Design the member that locates the wafers in a furnace boat. One design serves four places, parallel to the wafer axis, at 14° and 64° either side of straight down; 1,200 a year.

Measured from the wafer axis and the boat's middle:
- 24 silicon wafers, 125 ±0.5 mm by 0.625 mm, at 4.76 mm pitch, centred on the middle. They drop in from above, up to 1 mm off line, and must stay 1 mm apart.
- Three quartz bands, inner radius 69.25 mm, 27 mm wide, at 0 and ±51.5 mm, are joined to it across a 0.5 mm gap.
- Lifting tubes cross the upper pair at ±64 mm, on joints 6.5 mm wide.

The lower pair carries 4.2 N of wafers. In a lift, each upper one holds 1.5 N at the middle and 0.75 N at each end band, hung from the tubes. Expect 1,100 °C, oxidising gas and acid cleaning.

Plain 8 mm fused quartz rod welds to the bands and is clean enough to touch silicon. With the 0.5 mm gap its centre falls 64.75 mm from the wafer axis. At 136 mm long, it runs 4 mm past each tube's centre, enough for the joint. Seams 26 mm long fuse it to the bands.

The slots are 3 mm deep, with roots on a 127.5 mm circle, so a hot, oversize wafer that stands upright rests on the lower pair and still clears the upper floors. Mouths of 3.3 mm catch a wafer 1.3 mm off line. Walls 1.5 mm apart limit the lean and keep neighbours 1.2 mm apart. A vee floor centres the foot.

Lifting bends an upper rod by 1.5 × 64 − 0.75 × 51.5 = 57 N·mm. A 5 mm round within the glass left under a slot would see 4.7 MPa, against 6.8 allowed.

The slots are diamond-ground after welding and annealing, all four rods in one set-up, so that they line up.

CAD program (CadQuery, mm):

```python
"""Slotted rod. Along x, its slots toward the wafers' axis above it."""

from math import cos, radians, sin, tan
import cadquery as cq

WAFER_D = 125
FLOOR_PLAY = 2.5  # on the diameter: the largest wafer clears the upper floors when hot
SLOTS, PITCH = 24, 4.76
SLOT_W, SLOT_DEPTH = 1.5, 3  # between parallel walls, which limit the lean at the upper rods
SLOT_MOUTH, MOUTH_ANGLE = 3.3, 30  # entry bevels
ROOT_W, VEE_ANGLE = 0.2, 40  # a vee floor centres the wafer's foot, so that leaning neighbours stay apart
FLOOR_R = (WAFER_D + FLOOR_PLAY) / 2
SLOT_XS = [(i - (SLOTS - 1) / 2) * PITCH for i in range(SLOTS)]
ROD_D, ROD_L, ROD_CHAMFER = 8, 136, 0.3
ROOT_Z = ROD_D / 2 - SLOT_DEPTH
WALL_FOOT_Z = ROOT_Z + (SLOT_W - ROOT_W) / 2 / tan(radians(VEE_ANGLE))
WALL_TOP_Z = ROD_D / 2 - (SLOT_MOUTH - SLOT_W) / 2 / tan(radians(MOUTH_ANGLE))
ROD_CIRCLE_R = FLOOR_R + ROOT_Z
WELD_NECK, WELD_FILLET = 0.5, 1
SEAM_L, FLANK_ANGLE = 26, 53  # rod to band
FLANK_Y = (ROD_D / 2 + WELD_FILLET) * sin(radians(FLANK_ANGLE))
FLANK_Z = -(ROD_D / 2 + WELD_FILLET) * cos(radians(FLANK_ANGLE))
BAND_PITCH = 51.5
BAND_XS = (-BAND_PITCH, 0, BAND_PITCH)
BAND_INNER_R = ROD_CIRCLE_R + ROD_D / 2 + WELD_NECK

rod = (
    cq.Workplane("YZ")
    .circle(ROD_D / 2)
    .extrude(ROD_L / 2, both=True)
    .faces("<X or >X")
    .edges()
    .chamfer(ROD_CHAMFER)
)

# A weld seam with hollow flanks at each band
flanks = (
    cq.Workplane("YZ")
    .pushPoints([(-FLANK_Y, FLANK_Z), (FLANK_Y, FLANK_Z)])
    .circle(WELD_FILLET)
    .extrude(SEAM_L, both=True)
)
band_bore = cq.Workplane("YZ").center(0, ROD_CIRCLE_R).circle(BAND_INNER_R).extrude(SEAM_L, both=True)
seam = (
    cq.Workplane("YZ")
    .polyline([(0, 0), (-FLANK_Y, FLANK_Z), (-FLANK_Y, -ROD_D), (FLANK_Y, -ROD_D), (FLANK_Y, FLANK_Z)])
    .close()
    .extrude(SEAM_L / 2, both=True)
    .cut(flanks)
    .intersect(band_bore)
)
for x in BAND_XS:
    rod = rod.union(seam.translate((x, 0, 0)))

# Slots: vee floor, parallel walls, bevelled mouth; the blade's arc along the floor is drawn straight
side = [(ROOT_W / 2, ROOT_Z), (SLOT_W / 2, WALL_FOOT_Z), (SLOT_W / 2, WALL_TOP_Z), (SLOT_MOUTH / 2, ROD_D / 2)]
slot = (
    cq.Workplane("XZ")
    .polyline(side + [(-x, z) for x, z in reversed(side)])
    .close()
    .extrude(ROD_D / 2, both=True)
)
slots = (
    cq.Workplane("XY")
    .pushPoints([(x, 0) for x in SLOT_XS])
    .eachpoint(lambda loc: slot.val().moved(loc))
)

result = rod.cut(slots)
```
